This gear turns the deck of a cart-carrying robot, 200 robots a year. Heights are from the shoulder of the drive's shaft, on which the gear rests.
- Mating gear: steel, 120 teeth, module 2, 20 degree pressure angle, 140 mm between axes. Its teeth stand from 13 to 33 mm high.
- A disc turns over both gears at 33 mm and must not be touched.
- Shaft: 16 mm, upright, ending at 30 mm, with a 5 × 5 × 25 mm key.
- Deck torque: 100 N·m at most, in both directions, with frequent starts and stops.
- Little backlash, since the deck must hold a cart's heading.
- The gear must not creep up the shaft.

A centre distance of 140 mm at module 2 leaves 20 teeth, a ratio of 6. The gear then carries 100 / 6 = 16.7 N·m, or 833 N at the teeth.

The teeth are 17 mm wide, from 13 to 30 mm, so they end with the shaft and stay 3 mm under the disc. Root stress is about 833 / (17 × 2 × 0.32) = 77 MPa. Each of its teeth works six times as often as one on the large gear, so it is 42CrMo4 with induction-hardened teeth.

A hub 13 mm high lifts the teeth to the mating gear. At 32 mm it is smaller than the 35 mm root circle, so the hob runs out freely over it. The bore is ground after hardening, and the keyway leaves about 7 mm of steel under the teeth. An M4 set screw in the hub presses on the key and stops the gear from creeping.

The keyway is 5 P9, which is 4.958 to 4.988 mm, and is drawn at the middle, 4.973 mm. It grips a 5 mm key, so the gear is pressed on over it. A keyway to D10, which is a sliding fit, would be about 5.05 mm wide. On the same key that leaves 0.05 mm of play, or about 0.1 mm at the teeth, and the key would hammer in it at every reversal.

The model, in FreeCAD:

```python
"""Pinion. z = 0 is the underside of its teeth, 13 above the shoulder of the shaft."""

import math
import FreeCAD as App
import Part
from FreeCAD import Vector

MODULE = 2
PINION_TEETH = 20
BACKLASH = 0.1
PINION_W, PINION_HUB, PINION_BORE, KEY = 17, (32, 13), 16, (5, 25)
X, Z = Vector(1, 0, 0), Vector(0, 0, 1)


def sin(degrees):
    return math.sin(math.radians(degrees))


def cos(degrees):
    return math.cos(math.radians(degrees))


def gear_outline(teeth):
    """Involute teeth of 20 degrees, the first on +x."""
    pitch = MODULE * teeth / 2
    base, tip, root = pitch * cos(20), pitch + MODULE, pitch - 1.25 * MODULE

    def involute(r):
        roll = math.sqrt(max(r * r - base * base, 0)) / base
        return math.degrees(roll - math.atan(roll))

    def flank(r, side, k):
        half = 90 / teeth - math.degrees(BACKLASH / 2 / pitch) + involute(pitch) - involute(r)
        angle = 360 * k / teeth + side * half
        return Vector(r * cos(angle), r * sin(angle), 0)

    radii = (max(root, base), pitch, tip)
    edges = []
    for k in range(teeth):
        if root < base:
            edges.append(Part.LineSegment(flank(root, -1, k), flank(base, -1, k)).toShape())
        edges.append(Part.Arc(*[flank(r, -1, k) for r in radii]).toShape())
        edges.append(Part.LineSegment(flank(tip, -1, k), flank(tip, 1, k)).toShape())
        edges.append(Part.Arc(*[flank(r, 1, k) for r in reversed(radii)]).toShape())
        if root < base:
            edges.append(Part.LineSegment(flank(base, 1, k), flank(root, 1, k)).toShape())
        edges.append(Part.LineSegment(flank(root, 1, k), flank(root, -1, k + 1)).toShape())
    return Part.Face(Part.Wire(edges))


KEYWAY, KEYWAY_W = PINION_BORE / 2 + 2.3, KEY[0] - 0.027  # DIN 6885; width at the middle of P9, tight on the key

pinion = gear_outline(PINION_TEETH).extrude(Z * PINION_W)
hub = Part.makeCylinder(PINION_HUB[0] / 2, PINION_HUB[1], Vector(0, 0, -PINION_HUB[1]))
pinion = pinion.fuse(hub).removeSplitter()
pinion = pinion.cut(Part.makeCylinder(PINION_BORE / 2, 4 * PINION_W, Vector(0, 0, -2 * PINION_W)))
pinion = pinion.cut(Part.makeBox(KEYWAY, KEYWAY_W, 4 * PINION_W, Vector(0, -KEYWAY_W / 2, -2 * PINION_W)))
pinion = pinion.cut(
    Part.makeCylinder(4 / 2, PINION_HUB[0] / 2 - PINION_BORE / 2, Vector(PINION_BORE / 2, 0, -PINION_HUB[1] / 2), X)
)

result = pinion
Part.show(result)
```
